- Passes the carry from one number ring to the next in a pipette's counter, and locks the next ring between carries.
- Axle: straight wire, 1.5 mm across, 10.8 mm from the rings' axis. Three pinions stand on it, 6.8 mm apart, in a room 20.7 mm long, with 0.15 mm free at each end.
- Rings: acetal, module 0.75, 20°, cut for 20 teeth with the profile shifted inward by 0.15 modules, 16.4 mm across the tips and 13.4 mm at the root.
- Heights from this part's lower face, in mm. Lower ring: smooth band up to -0.3, then 20 teeth up to 1.0. Upper ring: pairs of teeth from 1.0 to 2.3; a 16.4 rim from 2.3 to 3.5, open only between the teeth of a pair; then a smooth 16.4 band.
- A passing pair must turn the lower ring by exactly a tenth.
- Away from the rings, 4.4 mm round the axle is free.
- A jammed counter puts 6.7 N on a tooth.
- Three per pipette, 300,000 a year.

Eight teeth give the right step. A passing pair moves the pinion by two teeth, a quarter turn, and two of twenty teeth are a tenth of the lower ring.

All eight teeth are 2 mm high, so each ring gets 1 mm of them. Every second tooth goes on to 3.2 mm, beside the upper ring's rim. Its tip would come within 10.8 - 3.95 = 6.85 mm of the rings' axis, but the rim's radius is 8.2 mm. It can pass only through the rim's gap; elsewhere two long teeth straddle the rim and hold the pinion. Both ends of the teeth stand 0.3 mm off the smooth bands, and still 0.3 - 0.15 = 0.15 mm when the pinions shift to an end of their room.

The hub is 6.8 mm long and spaces the next pinion. Three make 20.4 mm, which leaves 0.3 mm of play. At 3.8 mm across it clears the rings by 0.7 mm. The bore is 1.6 mm, and flared at the hub's end.

So few teeth would be deeply undercut, so the profile is shifted outward by 0.45 modules. The part is moulded in PA6, which runs well against acetal.

The part in build123d (millimetres):

```python
"""Pinion."""

from math import acos, cos, pi, radians, sin, tan
from build123d import *

FIT = 0.1
MODULE = 0.75
PINION_TEETH = 8
PINION_D = 7.9
AXLE_D = 1.5
RING_PITCH = 6.8
BAND = 1.3
LOCK = 1.2
PINION_GAP = 0.3


def turned(*outline, mode=Mode.ADD):
    """Revolves an outline about the axis; a corner is (diameter, z) or (diameter, z, radius)."""
    face = Face(Wire.make_polygon([(d / 2, 0, z) for d, z, *_ in outline]))
    for d, z, radius in (corner for corner in outline if len(corner) == 3):
        face = face.fillet_2d(radius, [face.vertices().sort_by_distance((d / 2, 0, z))[0]])
    revolve(face, Axis.Z, mode=mode)


def tooth(teeth, shift, root, tip):
    """One 20 degree involute tooth on +X, thinned 0.03; the centre distance gives the rest of the backlash."""
    angle = radians(20)
    base = MODULE * teeth / 2 * cos(angle)
    involute = lambda a: tan(a) - a
    half = lambda r: (pi / 2 + 2 * shift * tan(angle) - 0.03 / MODULE) / teeth + involute(angle) - involute(acos(min(1, base / r)))
    with BuildSketch() as shape:
        with BuildLine():
            flanks = [[Vector(r * cos(half(r)), side * r * sin(half(r))) for r in (root - 0.1, base, (base + tip) / 2, tip + 0.02)] for side in (1, -1)]
            for flank in flanks:
                Line(flank[:2])
                ThreePointArc(flank[1:])
            Line(flanks[0][0], flanks[1][0])
            Line(flanks[0][-1], flanks[1][-1])
        make_face()
        Circle(tip, mode=Mode.INTERSECT)
    return shape.sketch


root, short = 2.35, 2 * (BAND - PINION_GAP)
pinion_tooth = tooth(PINION_TEETH, 0.45, root, PINION_D / 2)
with BuildPart() as pinion:
    for count, height in ((PINION_TEETH, short), (PINION_TEETH // 2, short + LOCK)):
        with BuildSketch():
            Circle(root)
            with PolarLocations(0, count, 360 / PINION_TEETH):
                add(pinion_tooth)
        extrude(amount=height)
    Cone(1.9, 1.8, RING_PITCH, align=(Align.CENTER, Align.CENTER, Align.MIN))
    turned((0, 0), (AXLE_D + FIT, 0), (AXLE_D + FIT, RING_PITCH - 0.4), (AXLE_D + 0.7, RING_PITCH), (0, RING_PITCH), mode=Mode.SUBTRACT)

result = pinion.part
```
